This column carries the table of a hand press. It stands on a steel foot 97 mm wide, 110 mm long and 5 mm thick, and ends under a steel top plate whose underside is 210 mm above the foot. Clamping strips grip the foot's two long edges and reach in to 42 mm from its centreline. Under the top plate, nuts 16 mm across flats sit 58 mm to either side and need a spanner. The press pushes down with 2.5 kN, 19 mm in front of the column's axis. An accessory's hold-down fixes to the right side with two M4 screws: one 31 mm above the foot and 17 mm behind the axis, the other on the axis and adjustable from 10 to 28 mm up. Dry workshop; 1,000 a year.

Strength hardly matters here. 2.5 kN on about 1,095 mm² is 2.3 MPa, and the 19 mm offset adds about 2 MPa. Near the foot the openings in the side walls leave about 940 mm², and the total there is still only about 5 MPa. Room decides the section. A 75 mm square tube leaves 4.5 mm to each clamping strip and room for a spanner at the pin nuts, and it gives straight edges to weld along. The 4 mm wall is easy to weld to both plates, and a hollow section keeps the weight down.

It is stock S235 tube, sawn to 210 mm, so the saw cut sets the table's height and squareness. The right wall alone has a 5 mm slot, 24 mm long and centred 19 mm up, and a 5 mm hole for the hold-down. These openings, and a larger one in the left wall, also vent the tube, which the two plates would otherwise close before it goes through the coating oven. The slot and the hole are too wide for an M4 thread, and with a closed left wall nobody could hold a nut behind them once the plates are welded on. So the left wall has an opening 30 mm wide and 34 mm high, centred 8.5 mm behind the axis and 21 mm up, and a 7 mm nut driver reaches straight across to both screws. It leaves at least 6 mm round each screw's axis, over the whole adjustment, so the driver may be 12 mm thick. The finish is black powder coat.

The part in FreeCAD (millimetres):

```python
"""Pedestal tube."""

import FreeCAD as App
import Part
from FreeCAD import Vector

TUBE_W = 75
TUBE_WALL = 4
TUBE_R = 8
TUBE_LEN = 210
BRACKET_SLOT, BRACKET_SLOT_Z, BRACKET_HOLE, BRACKET_D = 24, 19, (17, 31), 5  # take the accessory's hold-down
ACCESS_W, ACCESS_H, ACCESS_R, ACCESS_AT = 30, 34, 5, (8.5, 21)  # lets a 7 mm nut driver reach the hold-down's nuts

X = Vector(1, 0, 0)
Z = Vector(0, 0, 1)


def fillet_along(box, axis, radius):
    edges = [e for e in box.Edges if abs(e.tangentAt(e.FirstParameter).dot(axis)) > 0.99]
    return box.makeFillet(radius, edges)


bore_w = TUBE_W - 2 * TUBE_WALL
bore = Part.makeBox(bore_w, bore_w, TUBE_LEN, Vector(-bore_w / 2, -bore_w / 2, 0))
bore = fillet_along(bore, Z, TUBE_R - TUBE_WALL)

r = BRACKET_D / 2
slot_bottom = BRACKET_SLOT_Z - BRACKET_SLOT / 2 + r
slot_top = BRACKET_SLOT_Z + BRACKET_SLOT / 2 - r
slot_wire = Part.Wire([
    Part.LineSegment(Vector(0, r, slot_bottom), Vector(0, r, slot_top)).toShape(),
    Part.Arc(Vector(0, r, slot_top), Vector(0, 0, slot_top + r), Vector(0, -r, slot_top)).toShape(),
    Part.LineSegment(Vector(0, -r, slot_top), Vector(0, -r, slot_bottom)).toShape(),
    Part.Arc(Vector(0, -r, slot_bottom), Vector(0, 0, slot_bottom - r), Vector(0, r, slot_bottom)).toShape(),
])
bracket_slot = Part.Face(slot_wire).extrude(X * TUBE_W)
bracket_hole = Part.makeCylinder(r, TUBE_W, Vector(0, *BRACKET_HOLE), X)

access_cut = Part.makeBox(  # left wall only
    TUBE_W,
    ACCESS_W,
    ACCESS_H,
    Vector(-TUBE_W, ACCESS_AT[0] - ACCESS_W / 2, ACCESS_AT[1] - ACCESS_H / 2),
)
access_cut = fillet_along(access_cut, X, ACCESS_R)

tube = Part.makeBox(TUBE_W, TUBE_W, TUBE_LEN, Vector(-TUBE_W / 2, -TUBE_W / 2, 0))
tube = fillet_along(tube, Z, TUBE_R)
tube = tube.cut(bore).cut(bracket_slot).cut(bracket_hole).cut(access_cut)

result = tube
Part.show(result)
```
